A flat battery pack has to sit still in the round tube of a hand-held device, and come out when the end cap is unscrewed. Heights are from the tube's open end, positive into the tube.

- Pack: 24 × 16 × 90 mm, 74 g, corners rounded 3 mm, on the tube's axis from −7.5 to 82.5 mm.
- A foam pad, 5 mm thick when free, lies at each end of the pack and should be squeezed to 3.5 mm. The cap's floor presses the lower one.
- Tube bore: a 36 mm thread of 1 mm pitch, 34.9 mm across its crests, up to 10 mm, then 35 mm up to 13 mm, narrowing to 34 mm at 14 mm and beyond.
- The screwed-in cap ends in a ring, 30 mm inside and 34.6 mm outside, at 8 mm.
- Three leads leave the middle of the pack's upper end, in a row 7 mm long.
- The device is shaken and turned upside down.
- 300 a year.

The tube already offers two stops, its narrowing bore and the cap's ring, so the cradle needs no screws. A rim 34.5 mm across is caught between them with about 0.85 mm of play. Above the rim the body is 33.5 mm across and slides in the 34 mm bore.

The pocket is 24.6 × 16.6 mm, which leaves 0.3 mm on each side of the pack. A front wall 2.5 mm thick, with its inner face at 86 mm, squeezes the upper pad to 3.5 mm. A slot 16 × 7 mm in that wall passes the three leads. The body is cut flat to 19.6 mm across the pack's thin direction: 1.5 mm of wall is enough for 74 g.

The cradle starts at 8.8 mm and leaves the pack's lower end bare, so the pack can be gripped once the cap is off. It is printed in PA12 nylon powder, because 300 hidden pieces a year would not repay a mould with so deep a pocket.

Such printing holds about ±0.3 mm, and the rim allows for it. With only 0.2 mm to spare in the thread's crests and 0.15 mm between the stops, some cradles would jam or keep the cap from closing. At 34.5 mm across, the rim has 0.4 mm to spare in the crests, and at 0.3 mm too narrow it is still wider than the 34 mm bore. A rim 0.3 mm too wide also seats about 0.3 mm nearer the cap in the narrowing bore, and one 0.3 mm too long takes as much again. That is 0.6 mm of the 0.85 mm of play, which leaves 0.25 mm for the errors of the tube and cap. The pads, squeezed to about 3.5 mm, press the cradle against the narrowing bore and take up the play.

The part in CadQuery (millimetres):

```python
"""Battery cradle. A sleeve with a front wall; its rim is caught between the barrel's step and the tail cap.

The barrel is the tube. Z runs into it from its open end, which is at z = -272 (BARREL_END)."""

import cadquery as cq

BARREL_END, TAIL_END = -272, -287
BARREL_R = 20
BARREL_BORE = 17
TAIL_THREAD = 36
TAIL_OUT = [(BARREL_R - 1.5, TAIL_END), (BARREL_R, TAIL_END + 1.5), (BARREL_R, BARREL_END), (17.3, BARREL_END), (17.3, BARREL_END + 1.5), (TAIL_THREAD / 2, BARREL_END + 1.5), (TAIL_THREAD / 2, BARREL_END + 7.3), (17.3, BARREL_END + 8)]
TAIL_IN = [(0, TAIL_END + 4), (15, TAIL_END + 4), (15, BARREL_END + 8)]
BATTERY = (24, 16, 90)
FOAM_ROOM = 3.5
LEAD_SLOT = ((-4.5, 0), (4.5, 0), 7)
BATTERY_TOP = TAIL_IN[0][1] + FOAM_ROOM + BATTERY[2]  # with the tail cap off, the pack stands 7.5 out of the barrel
CRADLE_OUT = [(17.25, TAIL_OUT[-1][1] + 0.8), (17.25, BARREL_END + 13.45), (BARREL_BORE - 0.25, BARREL_END + 14.45), (BARREL_BORE - 0.25, BATTERY_TOP + FOAM_ROOM + 2.5)]  # the rim has room for a print 0.3 too wide and too long


wide, thick = (side / 2 + 0.3 for side in BATTERY[:2])
a, b, width = LEAD_SLOT
tail = cq.Workplane("XY", origin=(0, 0, TAIL_END))

flats = tail.rect(2 * BARREL_R, 2 * (thick + 1.5)).extrude(-TAIL_END)
pocket = (
    tail.rect(2 * wide, 2 * thick)
    .extrude(BATTERY_TOP + FOAM_ROOM - TAIL_END)
    .edges("|Z")
    .fillet(3)
)
lead_slot = tail.slot2D(b[0] - a[0] + width, width).extrude(-TAIL_END)

cradle = (
    cq.Workplane("XZ")
    .polyline([(0, CRADLE_OUT[0][1]), *CRADLE_OUT, (0, CRADLE_OUT[-1][1])])
    .close()
    .revolve(360, (0, 0), (0, 1))
    .intersect(flats)
    .cut(pocket)
    .cut(lead_slot)
)

result = cradle
```
